Rear half of a walking toy robot's trunk, for indoor use. Heights are above the floor; x runs from the middle to the right, seen from behind; z runs backwards from the seam.

- Chest half: meets it at z = 0 with a thin inner lip 1.2 mm high. Its threads for 2.2 mm screws begin at (±33, 323, z 0), (±50, 274, z 4) and (0, 207, z -6).
- Shoulder hubs: axes at height 306. A 29 mm core runs between 34 mm flanges, 2.4 mm apart, centred on x ±56. Each hub tilts with up to 1.5 N m.
- Neck tube: 24 mm, turning, through the top at 336.
- Pelvis: rear face at z 17.7, to be held at height 208. A 7.8 mm hole at (0, 207) lets a screw boss through it.
- Hip covers swing below height 244 at the sides.
- Port board: 1.6 mm thick, underside at 285.5, x -45.5 to 35, z 10.2 to 36.7, with servos' cases right in front of it. Its rear corner at x -45.5 is cut back by about 6 mm in x and 3 mm in z, where the shell curves. Sockets hang below it at x -35, -20, -8.5, 7 (a push-push SIM slot) and 24.5, and a charge lamp at x -42.3, height 283.5.
- Rocker switch: cut-out 12.7 x 19 mm, centre at 226.
- M3 hanging point at 294.5.
- 10,000 a year.

The shell is a visible cover that also bears the arms, so it is ABS, injection moulded with 2 mm walls.

- A 2 mm half ring stands in each hub's groove, with 0.4 mm of play in all. The 1.5 N m becomes about 44 N across the 34 mm flanges, and the ring runs out into the wall to take it.
- The rim has a rebate for the chest's lip.
- Screws enter from behind through deep wells, so the chest stays clean. The lowest boss reaches 6 mm over the seam to meet its thread.
- A rib at height 208 ends 0.1 mm from the pelvis and steadies it.
- The port board slides into two grooved guides. The sockets from x -20 to 24.5 open into a sunk panel with a 1.4 mm floor, which brings their mouths near the surface; the one at x -35 opens through the 2 mm wall beside it. A small scoop lets a fingernail push the SIM card.
- The switch sits in its own recess, on a 2 mm wall for its latches.

The model, in build123d:

```python
"""Back shell."""

import math
from functools import cache
from build123d import *

WALL = 2.0
DRAFT, BOSS_DRAFT = 1.0, 0.6
SHUT_OFF = 4.0  # an opening's edge leans by this where the mould's halves shut on each other along it
RUN_OUT = 25.0  # openings at a seam run on this far outside, through the mould's steel
LIP_HEIGHT, LIP_PLAY = 1.2, 0.15
BELOW_SEAM = -2.0  # skins run on this far past the seam, for the lip
CLEAR_D = 2.4
WELL_D = 4.5
BOSS_D = 4.2
WELL_BOSS_D = 7.0
WELL_FLOOR = 2.0
SERVO_HEAD = 10.0
SERVO_HALF_DEPTH = 15.5
HORN_FACE = 19.0
FORK_REACH = 23.0
SHOULDER_X, SHOULDER_Z = 82.5, 306.0
HUB_D, HUB_THICK, RUNNING_PLAY = 29.0, 3.5, 0.2
HUB_FLANGE_D, HUB_ENDS, HUB_RING = 34.0, (-2.7, 2.4), (-1.0, 1.0)  # the torso's ring runs between two flanges; levels from x 56, outwards
SHOULDER_SERVO_X = SHOULDER_X - FORK_REACH - HUB_THICK - HORN_FACE
LIMB_HALF = SERVO_HALF_DEPTH + 0.2 + WALL  # half the depth of a shell round a servo
TORSO_ROWS = [(188, 49.5, 27.5, 27.5, 4.5, 5), (205, 49.5, 31, 31, 4.5, 5), (219, 49.3, 34, 34, 4.3, 5), (232, 48.5, 36.5, 36.5, 4, 5), (245, 48.8, 38.5, 38.5, 3.8, 5),
              (256, 50.5, 40, 39.5, 3.6, 5), (268, 53.5, 41, 40.5, 3.4, 5), (280, 56.6, 42, 41, 3.3, 5), (292, 58, 42.5, 41, 3.2, 5), (304, 58, 41.5, 40.5, 3.2, 4.8),
              (314, 58, 38, 38, 3.2, 4.5), (321, 57.8, 32, 33, 3.2, 4), (325, 56, 26, 27, 3.2, 3.6), (328, 46, 20, 20.5, 3, 3.2), (331.5, 24, 11, 11, 2.6, 2.6)]
BIB_BOTTOM, BIB_CORNER, BIB_BEVEL, BIB_BEVEL_ANGLE = 194.0, (50.0, 223.0), (6.0, 0.9), 44.0
HIP_ARCH_TOP = 244.0
HIP_ARCH_HALF = 24.7
HIP_ARCH_R = 16.0
NECK_Z, NECK_R, NECK_TUBE_D = 335.8, 17.5, 24.0
COLLAR_ROWS = [(300, 50, 39.5, 38.5, 2.5, 2.8), (312, 46, 36.5, 36, 2.4, 2.6), (320, 39, 32.5, 32.5, 2.3, 2.4), (327, 30, 27, 27, 2.1, 2.2), (NECK_Z, NECK_R, NECK_R, NECK_R, 2, 2)]
COLLAR_SCOOP = [[(-11, low, 6), (11, low, 6), (33, 345, 6), (-33, 345, 6)] for low in (312.5, 320)]  # chest, back
TORSO_SCREWS = [(33, 323, 0), (-33, 323, 0), (50, 274, -4), (-50, 274, -4), (0, 207, 6)]  # x, height, and how far in front of the seam the bosses meet
TORSO_WELL_D = 6.2
TORSO_WELL_STEPS = [20, 20, 26, 26, 20]  # where the wells narrow; higher at the flanks, so that no feather edge stands there
PORT_PANEL, PORT_FLOOR, PORT_WALL = (2.5, 283.0, 61.0, 14.0), 38.4, 1.4
NAIL_SCOOP = (9.0, 6.5, 0.5)
PORT_BOARD_Z, PORT_BOARD_X, PORT_BOARD_Y = 285.5, (-45.5, 35.0), (SERVO_HEAD + 0.2, 36.7)  # the servos' cases back it against a plug's push
PORTS = {"mini": (-20.0, 8.6, 4.6), "usb": (-8.5, 8.4, 3.4), "sim": (7.0, 13.5, 2.2), "card": (24.5, 12.0, 2.7), "jack": (-35.0, 9.8, 11.6)}  # x, width, height
CHARGE_LAMP, BACK_PINHOLE, HANGER_Z, HANGER_SEAT = (-42.3, 283.5), (-16.0, 304.0), 294.5, 38.5
SWITCH_Z, SWITCH_SEAT, SWITCH_CUT = 226.0, 32.8, (12.7, 19.0)  # cut-out of a KCD1 rocker switch
PELVIS_GRIP_Z = 208.0
BOARD_THICK = 1.6


def contour(circles, inset=0.0, z=0.0):
    """The wire round an outline's circles at height z, drawn in by inset."""
    rounds = [(Vector(x, y, z), r - inset) for x, y, r in circles]
    if len(rounds) == 1:
        return Wire.make_circle(rounds[0][1], Plane(rounds[0][0]))
    normals = []
    for (a, ra), (b, rb) in zip(rounds, rounds[1:] + rounds[:1]):
        normals.append(math.atan2(b.Y - a.Y, b.X - a.X) - math.acos((ra - rb) / (b - a).length))
    spot = lambda k, angle: rounds[k][0] + Vector(math.cos(angle), math.sin(angle)) * rounds[k][1]
    edges = []
    for k, (start, end) in enumerate(zip(normals[-1:] + normals, normals)):
        sweep = (end - start) % math.tau - (math.tau if rounds[k][1] < 0 else 0)
        edges.append(Edge.make_three_point_arc(spot(k, start), spot(k, start + sweep / 2), spot(k, end)))
        edges.append(Edge.make_line(spot(k, end), spot((k + 1) % len(rounds), end)))
    return Wire(edges)


def oblong(width, height, r, x=0.0, y=0.0):
    """The outline of a rectangle with round corners."""
    return [(x + u * (width / 2 - r), y + v * (height / 2 - r), r) for u, v in ((-1, -1), (1, -1), (1, 1), (-1, 1))]


def slope(degrees):
    return math.tan(math.radians(degrees))


def pad(circles, root, tip, inset=0.0, draft=DRAFT, edge=0.0, size_at=None):
    """An outline raised from root to tip, narrowing by its draft; true to size at the root, or at size_at."""
    way, size_at = math.copysign(1, tip - root), root if size_at is None else size_at
    solid = Solid.make_loft([contour(circles, inset + (z - size_at) * way * slope(draft), z) for z in (root, tip)], ruled=True)
    return solid.fillet(edge, solid.faces().sort_by(Axis.Z)[-(way > 0)].edges()) if edge else solid


def post(x, y, d, root, tip, draft=BOSS_DRAFT):
    """A round boss or core pin of diameter d at its tip."""
    plane, length = Plane((x, y, tip), z_dir=(0, 0, root - tip)), abs(root - tip)
    return Solid.make_cone(d / 2, d / 2 + length * slope(draft), length, plane) if draft else Solid.make_cylinder(d / 2, length, plane)


def block(x=(-400, 400), y=(-400, 400), z=(-400, 400)):
    """A box between limits; open wherever none is given."""
    return Solid.make_box(max(x) - min(x), max(y) - min(y), max(z) - min(z), Plane((min(x), min(y), min(z))))


def rib(x, y, root, tip):
    """A drafted rib that fills the limits x and y at its root."""
    lean = abs(tip - root) * slope(BOSS_DRAFT)
    ends = [Wire.make_polygon([(min(x) + d, min(y) + d, z), (max(x) - d, min(y) + d, z), (max(x) - d, max(y) - d, z), (min(x) + d, max(y) - d, z)]) for d, z in ((0, root), (lean, tip))]
    return Solid.make_loft(ends, ruled=True)


def above(solid, z=0.0):
    return solid & block(z=(z, 400))


def even_rows(rows, count):
    """Rows at even steps on smooth curves through the given ones, which they never overshoot."""
    steps = [math.hypot(b[0] - a[0], max(abs(v - u) for u, v in zip(a[1:4], b[1:4]))) for a, b in zip(rows, rows[1:])]
    rates = [[(v - u) / h for u, v in zip(a, b)] for a, b, h in zip(rows, rows[1:], steps)]
    slopes = [rates[0], *([2 * p * q / (p + q) if p * q > 0 else 0 for p, q in zip(a, b)] for a, b in zip(rates, rates[1:])), rates[-1]]
    out = []
    for i in range(count):
        s, k = i * sum(steps) / (count - 1), 0
        while k < len(steps) - 1 and s > steps[k]:
            s, k = s - steps[k], k + 1
        t, h = s / steps[k], steps[k]
        out.append([(1 + 2 * t) * (1 - t) ** 2 * a + t * (1 - t) ** 2 * h * p + t * t * (3 - 2 * t) * b + t * t * (t - 1) * h * q for a, b, p, q in zip(rows[k], rows[k + 1], slopes[k], slopes[k + 1])])
    return out


def inner_rows(rows, wall):
    """Rows (height, three sizes, fullness) that lie one wall inside the given ones."""
    out = []
    for k, row in enumerate(rows):
        a, b = rows[max(k - 1, 0)], rows[min(k + 1, len(rows) - 1)]
        leans = [(a[i] - b[i]) / (b[0] - a[0]) for i in (1, 2, 3)]
        drop = wall * math.sin(math.atan(sum(leans) / 3))
        out.append([row[0] - drop, *(size - wall * math.hypot(1, lean) + drop * lean for size, lean in zip(row[1:4], leans)), *row[4:]])
    return out


def full_round(angle, fullness):
    """A point of the unit superellipse: fullness 2 is a circle, 6 nearly a square."""
    c, s = math.cos(angle), math.sin(angle)
    r = (abs(c) ** fullness + abs(s) ** fullness) ** (-1 / fullness)
    return r * c, r * s


def half_shell(skin, rim=None, wall=WALL, rim_from=-400.0):
    """Half a housing from its skin, a function of the depth under the surface; beyond X = rim_from its rim is plain, a "lip" or a "rebate"."""
    with BuildPart() as shell:
        add(above(skin(0)))
        if rim == "lip":
            add(skin((wall + LIP_PLAY) / 2) & block((rim_from + 2 * LIP_PLAY, 400), z=(-LIP_HEIGHT, 0.5)))
        if rim == "rebate":
            add(skin((wall - LIP_PLAY) / 2) & block((rim_from, 400), z=(-1, LIP_HEIGHT + 2 * LIP_PLAY)), mode=Mode.SUBTRACT)
        add(skin(wall), mode=Mode.SUBTRACT)
    return shell.part


def inside(skin, first, *others):
    """Bosses and ribs, cut off where they have run well into the wall."""
    return (Compound(first.fuse(*others).solids()) if others else first) & skin(1.3)


def past_seam(x, y, tip, well):
    """The end of a boss that reaches over the seam, into the other shell."""
    return post(x, y, WELL_BOSS_D if well else BOSS_D, 0, tip)


def screw_boss(x, y, tip, well, draft=BOSS_DRAFT):
    """The boss of a tapping screw: wide on the side of its head, slim on the side of its thread."""
    return post(x, y, WELL_BOSS_D if well else BOSS_D, tip + 55, tip, draft)


def screw_well(x, y, tip):
    """The sunk hole for a tapping screw's head and shank."""
    return post(x, y, WELL_D, tip + 55, tip + WELL_FLOOR) + post(x, y, CLEAR_D, tip + WELL_FLOOR + 1, tip, 0)


def torso_section(height, half_width, depth, fullness):
    """Half a cross-section, from just past the seam; its sides lean in by the draft, away from the seam."""
    spots = [full_round(k * math.pi / 24, fullness) for k in range(25)]
    points = [Vector(u * (half_width - 1.5 * slope(DRAFT) * v * depth), height, BELOW_SEAM + v * (depth - BELOW_SEAM)) for u, v in spots]
    return Wire([Edge.make_spline(points, parameters=list(range(25))), Edge.make_line(points[-1], points[0])])


def torso_loft(rows, count, depth, back):
    rows = inner_rows(even_rows(rows, count), depth)
    sections = [torso_section(row[0], row[1], row[2 + back], row[4 + back]) for row in rows]
    return Solid.make_loft(sections) & rib((-100, 100), (150, rows[-1][0] - 0.02), BELOW_SEAM + 0.3, 100)


@cache
def torso_skin(depth, back):
    """The trunk, scooped out round the collar that rises to the neck."""
    scoop = pad(COLLAR_SCOOP[back], 50, -5, -depth, 5, size_at=35)
    return (torso_loft(TORSO_ROWS, 30, depth, back) - scoop) + torso_loft(COLLAR_ROWS, 8, depth, back)


def back_skin(depth):
    return torso_skin(depth, True)


def round_shoulder(side, r, start, end):
    """A disc about a shoulder's axis, between two levels of its hub; it leans by the draft."""
    horn, lean = SHOULDER_SERVO_X + HORN_FACE + RUNNING_PLAY / 2, slope(BOSS_DRAFT)
    plane = Plane((side * horn, SHOULDER_Z, 0), x_dir=(side * lean, 0, -1), z_dir=(side, 0, lean))
    return Solid.make_cylinder(r, end - start, plane.offset(start))


def shoulder_rings(skin):
    """Flat rings for the hubs' flanges; inside, each runs out into the wall."""
    r = HUB_FLANGE_D / 2 + 1.5
    backing = rib((-100, 100), (SHOULDER_Z - r - 0.6, SHOULDER_Z), r + 4, -1) & skin(1.3)
    return [above(part) for side in (-1, 1) for part in (round_shoulder(side, r, *HUB_RING), round_shoulder(side, 2 * r, *HUB_RING) & backing)]


def hip_arch(grow=0.0):
    """The arch's top rises a little toward the seam."""
    half, top, reach = HIP_ARCH_HALF - HIP_ARCH_R, HIP_ARCH_TOP - HIP_ARCH_R, BIB_CORNER[0] + RUN_OUT
    corners = [(-half, top - 70), (half, top - 70), (half, top + 2 * half * slope(SHUT_OFF)), (-half, top)]
    return pad([(x, y, HIP_ARCH_R) for x, y in corners], -reach, reach, -grow, draft=0).rotate(Axis.Y, 90)


def torso_openings():
    """Cut from the seam's side: the hips' arches, and the bearings of the neck and the shoulder hubs."""
    bore, flange = HUB_D / 2 + RUNNING_PLAY, HUB_FLANGE_D / 2 + 0.3
    hubs = [round_shoulder(side, bore, -2, 2).fuse(round_shoulder(side, flange, HUB_ENDS[0] - 0.5, HUB_RING[0]), round_shoulder(side, flange, HUB_RING[1], RUN_OUT)) for side in (-1, 1)]
    neck = Solid.make_cylinder(NECK_TUBE_D / 2 + 0.3, 10 + RUN_OUT, Plane((0, NECK_Z - 10, 0), z_dir=(0, 1, 0)))
    return [hip_arch(), *hubs, neck]


BIB_R = (BIB_CORNER[0] ** 2 + (BIB_CORNER[1] - BIB_BOTTOM) ** 2) / (2 * (BIB_CORNER[1] - BIB_BOTTOM))


def below_bib():
    """All that lies under the arc in which chest and back end."""
    return block(y=(150, BIB_CORNER[1] + 6), z=(-10, 60)) - post(0, BIB_BOTTOM + BIB_R, 2 * BIB_R, 70, -20, 0)


@cache
def bib_bevel(back):
    """What the bevel along that arc takes off the skin; it runs out toward the hips."""
    (width, depth), trunk, sections = BIB_BEVEL, torso_loft(TORSO_ROWS, 30, 0, back), []
    for k in range(-6, 7):
        way, sink = Vector(0, -1, 0).rotate(Axis.Z, k * BIB_BEVEL_ANGLE / 6), (depth + 0.3) * (1 - (k / 6) ** 6) - 0.3
        spots = [Vector(0, BIB_BOTTOM + BIB_R, 60) + way * r for r in (BIB_R, BIB_R - width)]
        edge, crease = (max((hit for hit, _ in trunk.find_intersection_points(Axis(spot, (0, 0, -1)))), key=lambda hit: hit.Z) for spot in spots)
        edge -= Vector(0, 0, sink)
        low, high = edge + (edge - crease) * 0.2, crease + (crease - edge) * 0.2 + Vector(0, 0, 0.1)
        sections.append(Wire.make_polygon([low, high, high + Vector(0, 0, 6), low + Vector(0, 0, 6)]))
    return Solid.make_loft(sections)


def pelvis_grip(half_width):
    """A rib across the lowest boss: chest and back hold the pelvis between them, against the hips' torque."""
    return rib((-half_width, half_width), (PELVIS_GRIP_Z - 0.8, PELVIS_GRIP_Z + 0.8), 33, LIMB_HALF + 0.1)


def back_recesses(walls=(0.0, 0.0)):
    """The sunk panels of the ports and the master switch."""
    x, y, width, height = PORT_PANEL
    outlines = oblong(width, height, 1.5, x, y), oblong(16, 22, 1, 0, SWITCH_Z)
    return [pad(outline, 46, floor - wall, -wall, 8, size_at=floor) for outline, floor, wall in zip(outlines, (PORT_FLOOR, SWITCH_SEAT), walls)]


def port_middle(port):
    return PORTS[port][0], PORT_BOARD_Z + 0.3 - PORTS[port][2] / 2


def back_ports():
    """The ports, the charge lamp's hole and the pinhole; the inner mould half forms them."""
    ports = [pad(oblong(width, height, 0.6, *port_middle(port)), 46, PORT_BOARD_Y[1] - 1, draft=0) for port, (_, width, height) in PORTS.items()]
    return [*ports, post(*CHARGE_LAMP, 2.6, 46, 32, 0), post(*BACK_PINHOLE, 1.4, 46, 35, 0)]


def back_holes():
    """What the back's outer mould half forms."""
    scoop = pad(oblong(*NAIL_SCOOP[:2], 3, *port_middle("sim")), PORT_FLOOR + 0.1, PORT_FLOOR - NAIL_SCOOP[2], draft=45)  # lets a nail push the SIM past its latch
    switch = block((-SWITCH_CUT[0] / 2, SWITCH_CUT[0] / 2), (SWITCH_Z - SWITCH_CUT[1] / 2, SWITCH_Z + SWITCH_CUT[1] / 2), (SWITCH_SEAT - WALL, 46))
    hanger = [post(0, HANGER_Z, 6.6, 46, HANGER_SEAT, 8), post(0, HANGER_Z, 3.92, 46, HANGER_SEAT - 5)]
    return [bib_bevel(True), *back_recesses(), scoop, switch, *hanger]


def back_rebate():
    """Room for the chest's lip; at the shoulders it is open, and the lip closes the rings."""
    rings = [round_shoulder(side, HUB_FLANGE_D / 2 + 0.6, -0.5, HUB_THICK) for side in (-1, 1)]
    return [room & block(z=(-1, LIP_HEIGHT + 2 * LIP_PLAY)) for room in (back_skin((WALL - LIP_PLAY) / 2), *rings)]


def port_board_way():
    """The grooves in the two guides."""
    (left, right), (front, rear), levels = PORT_BOARD_X, PORT_BOARD_Y, (PORT_BOARD_Z - 0.4, PORT_BOARD_Z + BOARD_THICK + 0.4)
    return [rib((left - 0.45, left + 4), levels, front + 4, rear - 1.6), rib((right - 4, right + 0.45), levels, front + 4, rear + 0.05)]


with BuildPart() as back:
    add(half_shell(back_skin))
    add(shoulder_rings(back_skin))
    add(back_rebate(), mode=Mode.SUBTRACT)
    add([*torso_openings(), below_bib()], mode=Mode.SUBTRACT)
    bosses = [post(0, HANGER_Z, 8.6, 45, HANGER_SEAT - 6.5), *(screw_boss(x, y, -tip, True) for x, y, tip in TORSO_SCREWS)]
    bosses += [post(x, y, TORSO_WELL_D + 2.6, 45, LIMB_HALF + 0.1) for x, y, _ in TORSO_SCREWS]
    guides = [rib((edge - 1.6 * side, edge + 2 * side), (PORT_BOARD_Z - 1.8, PORT_BOARD_Z + BOARD_THICK + 1.8), 42, PORT_BOARD_Y[0] + 8) for edge, side in zip(PORT_BOARD_X, (-1, 1))]
    add(inside(back_skin, *back_recesses((PORT_WALL, WALL)), *bosses, *guides, pelvis_grip(5.2)))
    add([past_seam(x, y, -tip, True) for x, y, tip in TORSO_SCREWS if tip > 0])
    add([*port_board_way(), *back_holes(), *back_ports()], mode=Mode.SUBTRACT)
    add([screw_well(x, y, -tip) + post(x, y, TORSO_WELL_D, 46, step) for (x, y, tip), step in zip(TORSO_SCREWS, TORSO_WELL_STEPS)], mode=Mode.SUBTRACT)

result = back.part
```
